- Lower pivot of a sheet-steel cabinet door; it also carries the door's weight.
- Datum: top of the cabinet sill, which is 1.5 mm sheet with a 6.2 mm hole.
- The door's bottom flange, 1.5 mm steel with a 6.1 mm hole, must run 2 mm above the sill.
- The pin stays with the door when the door is lifted off.
- Door about 2.5 kg, its centre 126 mm from the pivot; a second pivot is 552 mm higher.
- Turned by hand, a few times a day, in wood dust.
- 1,500 a year.

The load is small: 25 N down, and about 25 × 126 / 552 = 6 N sideways. What matters is the 2 mm gap and a sound joint to thin sheet.

I turn the pin from mild steel bar, which welds well; free-cutting steel would not. A collar 9 mm across and 2 thick sits between sill and flange, so its thickness sets the gap. It bears on about 33 mm² round the sill's hole, under 1 MPa.

Above the collar a 6 mm stub goes through the flange and stands 4.5 mm inside, enough to weld round. Below it a 6 mm spigot reaches 4 mm down, through the sheet and 2.5 beyond. Its last millimetre is coned to 4 mm across, to find the hole when the door is hung. The pin is coated together with the door.

CAD program (CadQuery, mm):

```python
"""Door pin. The lower pivot; its collar carries the door on the sill."""

import cadquery as cq

DOOR_GAP = 2
PIVOT_D = 6

pin = (
    cq.Workplane("XY")
    .workplane(offset=-4)
    .circle(PIVOT_D / 2)
    .extrude(12)
    .faces("<Z")
    .chamfer(1)
    .union(cq.Workplane("XY").circle(9 / 2).extrude(DOOR_GAP))
)

result = pin
```
